- Makes the top of a closed tool case soft, so that a steel nipper of about 32 g can be laid on it between cuts.
- The nipper lies open, 70 mm wide and about 101 mm long.
- Underneath: a flat, stiff board, 78 x 127 mm.
- On top: leather 0.5 mm thick, stretched over this part and glued down around it. No sharp step may show.
- The case is 17.2 mm thick without this part and must fit a 22 mm compartment.
- Dry, at room temperature.
- 50,000 needed each year.

A light tool needs only a thin cushion, so this is 1.5 mm of soft foam. The case then reaches 18.7 mm, well inside its compartment. The foam is die-cut flat in one stroke.

At 72 by 112 mm it is a little larger than the open nipper. It also stays 3 mm inside the board's long sides and 7.5 mm inside its ends. That border lets the leather slope down and be glued to the board all round.

The corners have a large radius, 14 mm, so the stretched leather runs over them without a sharp point showing through.

The model, in CadQuery:

```python
"""Case pad."""

import cadquery as cq

PAD_T = 1.5
PAD = (72, 112, 14)
length, width, radius = PAD
thickness = PAD_T

result = (
    cq.Workplane("XY")
    .rect(length, width)
    .extrude(thickness)
    .edges("|Z")
    .fillet(radius)
)
```
